This is the outer front half of the shell round a humanoid's left forearm. Visitors see it and knock against it.

Heights are below the elbow's axis; the forearm's axis is the other datum.

- It closes against the rear half on a plane through the forearm's axis, turned 53° from the side-to-side direction.
- The rear half's wall is 2.5 mm thick. Its outer edges lie 51 and 54 mm from the axis at 52 mm down, and 35 and 37 mm at 228 mm down.
- Its screws come from behind, 40 mm to each side of the axis at 58 mm down and 35 mm at 132 mm down. Around each is a recess 1.2 mm deep: one round, 5.8 mm wide, the others slots of 7.4 × 5.8 mm.
- The elbow bends 92° forward. The upper arm's front edge then lies 34 mm above the elbow's axis at 24 mm in front of it, and 52 mm above at 40 mm.
- Five a year.

Only the rear half is fixed to the arm, so this half hangs on the four seam screws alone. Behind each recess it has a 10 mm boss with a 2.3 mm pilot hole, and a 5.4 mm spigot that stands 1 mm proud. The spigot in the round recess locates the guard; the slots let the others move 1 mm, as sintered halves never match exactly.

Five a year suits sintering in PA12, which also gives the creased facets and the raised fin without a mould. The wall is 2.5 mm, flush with the rear half, and is sanded and painted silver.

The top front edge is bevelled. Left square, its corner 44 mm in front of the axis would meet the upper arm at about 90° of bend; with the bevel it passes. The fin runs down the outer side, and ends at the elbow in a small horn beside a boss with a screw hole. Two slits open the front, and go no deeper than the 2.5 mm wall, as the inner one crosses the front boss at 132 mm down. Cut right through the boss, it would leave the end that takes the screw holding to the wall over only about 4 mm, and a knock could break it off. So the boss runs on behind the slit to the wall beyond, over 5 mm thick at its thinnest, and closes about 10 mm of the slit's length.

CAD program (CadQuery, mm):

```python
"""Left forearm guard."""

import math
import cadquery as cq


def sin(degrees):
    return math.sin(math.radians(degrees))


def cos(degrees):
    return math.cos(math.radians(degrees))


WALL = 2.5
PILOT, SEAM_BOSS = 2.3, 10  # for 2.9 tapping screws
FOREARM = [(-228, 33, 34), (-188, 36, 41), (-120, 42, 46), (-52, 47, 50), (-33, 47, 44)]  # z, half width, half depth
FOREARM_FACETS = [(0.12, -1), (0.84, -0.66), (1, -0.3), (1, 0.6), (0.55, 0.97), (-0.55, 0.97), (-1, 0.6), (-1, -0.5), (-0.66, -0.82)]
FOREARM_SLITS = [[(31, -58), (17, -76), (22, -196), (25, -160)], [(-5, -84), (-16, -112), (-7, -182)]]
FOREARM_BEVEL = [(-50, -68), (-37, -30), (-60, -30), (-60, -68)]  # y, z
FIN = [(-15, -34), (-11, -20), (-3, -34), (24, -38), (20, -80), (-2, -122), (-13, -112)]
FIN_SCREW = (50, -15.5, -39)
ELBOW_HORN = [(-37, [(42.5, -24), (47.5, -14.5), (44.5, -14.5), (40, -23)]), (-13, [(48.5, -20), (49, -18), (47, -18), (46.5, -20)])]  # z, corners
SMALL_PILOT = 1.75
FORE_SEAM = cq.Plane(origin=(0, 0, 0), xDir=(-cos(53), -sin(53), 0), normal=(-sin(53), cos(53), 0))
FORE_SEAM_SCREWS = [(40, -58), (-40, -58), (35, -132), (-35, -132)]


def faceted(levels):
    """A body with creases, through outlines given as (height, corners)."""
    wires = [cq.Wire.makePolygon([cq.Vector(u, v, w) for u, v in corners], close=True) for w, corners in levels]
    return cq.Workplane(obj=cq.Solid.makeLoft(wires, True))


def forearm_body(grow=0):
    levels = [(z, [(u * (w + grow), v * (d + grow)) for u, v in FOREARM_FACETS]) for z, w, d in FOREARM]
    bevel = cq.Workplane("YZ", origin=(-60, -grow, 0)).polyline(FOREARM_BEVEL).close().extrude(120)
    return faceted(levels).cut(bevel)


def forearm_shell():
    (_, _, (z0, w0, _), (z1, w1, _), _) = FOREARM
    fin_front = [(w0 - 2, z0 - 5), (w0 + 1, z0 - 5), (w1 + 6, z1 - 10), (w1 + 6, -15), (w1 - 1, -15), (w1 - 1, z1)]
    fin = (
        cq.Workplane("YZ").workplane(offset=30).polyline(FIN).close().extrude(30)
        .intersect(cq.Workplane("XZ").workplane(offset=-40).polyline(fin_front).close().extrude(80))
    )
    seam_bosses = (
        cq.Workplane(FORE_SEAM).workplane(offset=-150)
        .pushPoints(FORE_SEAM_SCREWS).circle(SEAM_BOSS / 2).extrude(300)
    )
    return forearm_body().union(fin).cut(forearm_body(-WALL).cut(seam_bosses))


def half_shell(whole):
    """The half of the shell that has pilot holes in locating spigots."""
    other_half = cq.Workplane(FORE_SEAM).rect(1000, 1000).extrude(500)
    spigot = (
        cq.Workplane("XZ")
        .polyline([(0, -1), (2.7, -1), (2.7, 0.6), (2.3, 1), (0, 1)]).close()
        .revolve(360, (0, 0, 0), (0, 1, 0))
        .val()
    )
    spigots = (
        cq.Workplane(FORE_SEAM).pushPoints(FORE_SEAM_SCREWS)
        .eachpoint(lambda loc: spigot.moved(loc), useLocalCoordinates=True)
    )
    pilots = (
        cq.Workplane(FORE_SEAM).workplane(offset=1.5)
        .pushPoints(FORE_SEAM_SCREWS).circle(PILOT / 2).extrude(-9)
    )
    return whole.cut(other_half).union(spigots).cut(pilots)


def make_left_forearm_guard():
    fin_screw = cq.Workplane("XZ", origin=FIN_SCREW)
    guard = (
        half_shell(forearm_shell())
        .union(faceted(ELBOW_HORN))
        .union(fin_screw.circle(5 / 2).extrude(-2))
    )
    room = forearm_body(-WALL - 0.1)
    for slit in FOREARM_SLITS:
        # only as deep as the wall, to spare the boss behind it
        guard = guard.cut(cq.Workplane("XZ").workplane(offset=20).polyline(slit).close().extrude(40).cut(room))
    return guard.cut(cq.Workplane("XZ", origin=FIN_SCREW).circle(SMALL_PILOT / 2).extrude(-8))


result = make_left_forearm_guard()
```
